- Keeps the front bearing of an electric motor seated in its flange.
- Datum: the bearing's rear face. The outer ring is 80 across, and its solid rim starts at 68. It stands 0.2 proud of the flange's hub face, which is flat out to diameter 108.
- Four M4 screws come through the flange from the front, on a 94 circle at 90°. Their ends reach 4 behind the datum. No tool can get behind the part once the motor is together.
- The spinning winding begins 7 behind the datum, between radius 41 and 58.
- The rotor weighs 11 kg and may hang from this bearing if the shaft points up.
- 2,000 a year, dry inside the motor.

Nothing can hold a nut behind this part, so the part is the nut: a flat steel ring with four tapped M4 holes. It is 4 mm thick, which gives one diameter of thread and ends flush with the screws. That leaves 3 mm to the winding. More thread would eat into that gap, and an 11 kg rotor puts only about 27 N on each screw.

The hole is 70 mm, so the ring bears on the outer race's rim and stays clear of the seal and the inner race. The outside is 106 mm, just inside the hub face, with 4 mm of metal beyond each thread. Because the bearing stands 0.2 mm proud, the ring touches it first and the screws clamp the race. They pull outside the race, so the ring dishes a little: at about 1.3 kN a screw, a third of the usual preload of an M4 in class 8.8, its outer edge meets the casting too. The race is then held with about 5 kN, against the rotor's 108 N, and further tightening only adds to that.

S355 sheet is cut to shape, tapped, tumbled to take off burrs and zinc-plated.

The part in CadQuery (millimetres):

```python
"""Bearing retainer."""

import cadquery as cq

RETAINER_OD, RETAINER_ID, RETAINER_T, RETAINER_PCD = 106, 70, 4, 94

result = (
    cq.Workplane("XY")
    .circle(RETAINER_OD / 2)
    .circle(RETAINER_ID / 2)
    .polarArray(RETAINER_PCD / 2, 45, 360, 4)
    .circle(4 / 2)  # M4
    .extrude(RETAINER_T)
)
```
